One upright wall, 560 mm behind an incubator's front, closes the warm jacket round the chamber and carries 1.5 kg of units and wiring in the bay behind. Positions are x/z in mm from the cabinet's middle and the floor: the wall stands on the base at z 24, screwed at x ±300, between side panels at x ±384 and under a top sheet at z 904 with side flanges down to 881; 98 mm further back it must offer screw points for the rear cover and two wall straps, of 125 N each, at x ±371, z 90, 450, 806 and 874. Through it pass four M5 chamber studs in 7 mm nylon shoulders at ±230/190 and ±230/810, 12 mm noses at 0/325, 0/780, -60/660 and ±77/370, 6 mm stems at 40/650 and 40/690, M10 gas unions at 110/690, -115/600 and -115/710, a 32 mm port at -262/785, cables at -260/340, 265/345, -260/54 and -200/54, 9 mm gas tubes at 110/49 and -115/54 and, beside it, the door's cable at -365/55. On its back it holds a control board on four M3 standoffs at x -335 and -155, z 435 and 545, an M4 earth stud at 170/400, and eight units, each by two 4.2 mm tapping screws: at x ±38, z 780; ±42, z 325; -92 and -28, z 660; 194 and 306, z 490; 204 and 296, z 250; 88 and 132, z 570; 26 and 54, z 650 and again z 690; 2,000 a year.

The rear screw points lie 98 mm behind the wall, so I fold them from the same sheet. A wing runs back along each side panel and ends in a 24 mm lip, which takes the screws of the cover and the straps. No separate posts are needed, and the wings stiffen the wall.

Below z 76 the sheet narrows from 768 to 690 mm, and the door's cable passes beside it. Above z 880 it narrows again to clear the top's flanges, but rises to 902, so the jacket stays shut behind the top insulation. A 20 mm foot turns back for the base screws.

Noses, stems and port have 1 mm of room all round. The stud holes are 7.2 mm, so that the nylon shoulders keep the warm studs off the steel. Six 20 mm holes take grommets for cables and gas tubes, and 3.3 mm holes the units' tapping screws.

It is 1 mm galvanised steel, laser cut and folded: nobody sees it, so it needs no paint.

The part in CadQuery (millimetres):

```python
"""Bulkhead."""

import cadquery as cq

HALF, DEPTH, HEIGHT = 385, 660, 905
BASE_Z = 22
SHEET = 1
STRAP = 2
FLANGE = 25
INSIDE = HALF - SHEET
BASE_TOP = BASE_Z + STRAP
BULKHEAD_Y, DECK_X = 560, 345
HOOK_X = 371
HOOK_Z = 840
HOOK_SCREWS = 34
PILOT = 3.3
CLINCH = {3: 4.2, 4: 5.4, 5: 6.4}
CHAMBER_Z = 500
FAN_Z = 780
PORT_X, PORT_Z, PORT_BORE = -262, 785, 30
ROD_Z = 325
LAMP_X = 77
LAMP_Z = 370
SOCKET_X, SOCKET_Z = 265, 345
SAMPLE = (148, 54)
GAS_IN = (342, 49)
CO2_PROBE, THERMISTOR, LIMIT = (-60, 660), (40, 690), (40, 650)
INJECTOR, SAMPLER, RELIEF = (110, 690), (-115, 600), (-115, 710)
BOARD = (-245, 490)
SUPPLY = (250, 490)
BALLAST = (250, 250)
JACKET_HOLE, MAINS_HOLE, SIGNAL_HOLE, EARTH = (-260, 340), (-260, 54), (-200, 54), (170, 400)
VALVE_Z = 570
SHOULDER_D = 7
BOARD_HOLES = (180, 110)
SIDES = (-1, 1)


def paired(spots, about=0):
    return [(about + s * x, z) for s in SIDES for x, z in spots]


REAR_SCREWS = paired([(HOOK_X, 90), (HOOK_X, 450)])
STRAP_SCREWS = paired([(HOOK_X, HOOK_Z + s * HOOK_SCREWS) for s in SIDES])
FRAME_SCREWS = paired([(300, BULKHEAD_Y + 12)])
LINER_STUDS = paired([(230, CHAMBER_Z + s * 310) for s in SIDES])
EARS = {"motor": 38, "cooler": 42, "probe": 32, "supply": 56, "ballast": 46, "valve": 22, "thermistor": 14, "limit": 14}  # half the span of each unit's screws
UNITS = {"motor": (0, FAN_Z), "cooler": (0, ROD_Z), "probe": CO2_PROBE, "supply": SUPPLY, "ballast": BALLAST, "valve": (INJECTOR[0], VALVE_Z),
         "thermistor": THERMISTOR, "limit": LIMIT}
UNIT_SCREWS = [spot for name, (x, z) in UNITS.items() for spot in paired([(EARS[name], z)], x)]
STANDOFFS = paired([(BOARD_HOLES[0] / 2, BOARD[1] + s * BOARD_HOLES[1] / 2) for s in SIDES], BOARD[0])
BAY_GROMMETS = [JACKET_HOLE, (SOCKET_X, SOCKET_Z), MAINS_HOLE, SIGNAL_HOLE, (INJECTOR[0], GAS_IN[1]), (SAMPLER[0], SAMPLE[1])]
SENSOR_PASSES, GAS_PASSES, LAMP_PASSES = [THERMISTOR, LIMIT], [INJECTOR, SAMPLER, RELIEF], paired([(LAMP_X, LAMP_Z)])
LARGE_PASSES = [(0, FAN_Z), (0, ROD_Z), CO2_PROBE] + LAMP_PASSES
CABLE_HOLE = 20


def drills(plane, origin, spots, d, depth=6):
    return cq.Workplane(plane, origin=origin).pushPoints(spots).circle(d / 2).extrude(depth, both=True)


y, low, back, lip = BULKHEAD_Y, 76, DEPTH - 2 * SHEET, HALF - FLANGE  # its wings reach back to the rear screws
top = HEIGHT - 3
bend = 2 * SHEET  # outside radius

wings = (
    cq.Workplane("XY", origin=(0, (y + back) / 2, low))
    .rect(2 * INSIDE, back - y)
    .extrude(HEIGHT - FLANGE - low)
    .edges("|Z").fillet(bend)
    .faces("|Z").shell(-SHEET)
)
opening = cq.Workplane("XY", origin=(0, back, low)).rect(2 * lip, 4 * SHEET).extrude(HEIGHT - FLANGE - low)

panel = (
    cq.Workplane("YZ")
    .moveTo(y, top)
    .lineTo(y, BASE_TOP + bend)
    .tangentArcPoint((y + bend, BASE_TOP), relative=False)
    .lineTo(y + 20, BASE_TOP)
    .lineTo(y + 20, BASE_TOP + SHEET)
    .lineTo(y + bend, BASE_TOP + SHEET)
    .tangentArcPoint((y + SHEET, BASE_TOP + bend), relative=False)
    .lineTo(y + SHEET, top)
    .close()
    .extrude(DECK_X, both=True)
)

result = wings.cut(opening).union(panel)

for spots, d in (
    (SENSOR_PASSES, 8),
    (LARGE_PASSES, 14),
    ([(PORT_X, PORT_Z)], PORT_BORE + 4),
    (UNIT_SCREWS, PILOT),
    (GAS_PASSES, 10.5),
    (STANDOFFS, CLINCH[3]),
    ([EARTH], 4),
    (LINER_STUDS, SHOULDER_D + 0.2),
    (BAY_GROMMETS, CABLE_HOLE),
):
    result = result.cut(drills("XZ", (0, y, 0), spots, d))

result = result.cut(drills("XZ", (0, DEPTH, 0), REAR_SCREWS + STRAP_SCREWS, PILOT))
result = result.cut(drills("XY", (0, 0, BASE_Z), FRAME_SCREWS, PILOT))
```
